Please design the holder for a fixed side wheel of a pool cleaner. It goes into the chassis by hand, from below, without tools.

Take the roof of the wheel pocket as z 0, with the wheel's middle as centre. The pocket is 54 mm long and 34 mm wide. In its roof is a socket of 20.2 × 12.2 mm, long side in the direction of travel, whose upper edge is at z 9. The wheel is 46 mm across and 20 mm wide, with its axle at z −28. The axle is 8 mm thick for 23.4 mm from its head, then 6.4 mm, and its barb grips 27.3 mm from the head. Set down full of water on stone, the cleaner puts 40 N on each of these wheels. Sand and chlorinated water get everywhere. 400,000 a year, two per cleaner.

Fitting by hand from below means snaps, and acetal bends well and doesn't mind water. Fork and snaps are one moulding.

Two prongs, 1.6 mm thick and 12 mm wide, stand at the ends of the socket. Their 0.7 mm barbs catch its upper edge. On the way in each bends by 0.6 mm over 9.3 mm: 1.5 × 1.6 × 0.6 ÷ 9.3² = 1.7% strain, safe for acetal. A rib between them also enters the socket.

The legs are 3 mm thick and 26 mm wide, about 21 mm apart at the axle, so the wheel has 0.5 mm on each side. One leg is bored 8.1 mm and the other 6.5 mm; the axle's thick part fills the first, and its thin end snaps out behind the second. Half of the 40 N on the smaller hole is 20 ÷ (6.5 × 3) = 1 MPa. Two low ribs stiffen each leg outside, and the whole stays 30 mm wide in its 34 mm pocket.

The part in CadQuery (millimetres):

```python
"""Side fork. Here z = 0 is the pool floor under the wheel; the pocket's roof, which is z 0 in the brief, lies at FORK_TOP = 51."""

import math
import cadquery as cq

RIB_DRAFT = 0.6
PLAY = 0.3  # between mouldings
WHEEL_D = 46
AXLE_D = 8
AXLE_TIP_D = 6.4
FORK_W, FORK_T, FORK_GAP, FORK_LOW, FORK_TOP, FORK_RIB_X = 26, 3, 21, 12, 51, 8
SOCKET_TOP = 60
BARB = 0.7
PRONG_SPAN, PRONG_W, PRONG_T = 20, 12, 1.6


def oblong(width, height, r):
    return cq.Sketch().rect(width, height).vertices().fillet(r)


def fork_gap():
    """The room between a fork's legs."""
    z0, z1 = FORK_TOP - FORK_T, FORK_LOW - 4
    y0 = FORK_GAP / 2 - 0.2
    y1 = y0 + (z0 - z1) * math.tan(math.radians(0.5))
    return cq.Workplane("YZ").polyline([(-y1, z1), (y1, z1), (y0, z0), (-y0, z0)]).close().extrude(30, both=True)


def fork_legs(z):
    """A fork's bridge and legs, with the axle at a height."""
    half, outer = FORK_W / 2, FORK_GAP / 2 + FORK_T
    legs = (
        cq.Workplane("XZ")
        .moveTo(-half, FORK_TOP)
        .lineTo(-half, FORK_LOW + 8)
        .tangentArcPoint((-half + 8, FORK_LOW), relative=False)
        .lineTo(half - 8, FORK_LOW)
        .tangentArcPoint((half, FORK_LOW + 8), relative=False)
        .lineTo(half, FORK_TOP)
        .close()
        .extrude(outer, both=True, taper=RIB_DRAFT)
    )
    rib_low, rib_top = 30, FORK_TOP - 0.5
    rib_z = (rib_low + rib_top) / 2
    ribs = (
        cq.Workplane("XZ", origin=(0, 1 - outer, 0))
        .pushPoints([(-FORK_RIB_X, rib_z), (FORK_RIB_X, rib_z)])
        .placeSketch(oblong(1.8, rib_top - rib_low, 0.5))
        .extrude(2.6, taper=3)
    )
    axle = cq.Workplane("XZ", origin=(0, 0, z)).circle((AXLE_D + 0.1) / 2).extrude(-20)
    axle_tip = cq.Workplane("XZ", origin=(0, 0, z)).circle((AXLE_TIP_D + 0.1) / 2).extrude(20)
    return legs.union(ribs).union(ribs.mirror("XZ")).cut(fork_gap()).cut(axle).cut(axle_tip)


out, top = PRONG_SPAN / 2, SOCKET_TOP + PLAY
shank = (
    cq.Workplane("XZ")
    .polyline([(out - PRONG_T, FORK_TOP - 1), (out, FORK_TOP - 1), (out, top + 1), (out - PRONG_T, top + 1)])
    .close()
    .extrude(PRONG_W / 2, both=True, taper=RIB_DRAFT)
)
barb = (
    cq.Workplane("XZ")
    .polyline([(out - PRONG_T, top), (out + BARB, top), (out + BARB, top + 0.6), (out - 0.6, top + 3.5), (out - PRONG_T, top + 3.5)])
    .close()
    .extrude(PRONG_W / 2, both=True, taper=RIB_DRAFT)
)
prong = shank.union(barb)

middle_rib = (
    cq.Workplane("XZ", origin=(0, 0, (FORK_TOP + SOCKET_TOP) / 2 - 1))
    .placeSketch(oblong(2.4, SOCKET_TOP - FORK_TOP, 0.8))
    .extrude(PRONG_W / 2, both=True, taper=RIB_DRAFT)
)

result = fork_legs(WHEEL_D / 2).union(prong).union(prong.mirror("YZ")).union(middle_rib)
```
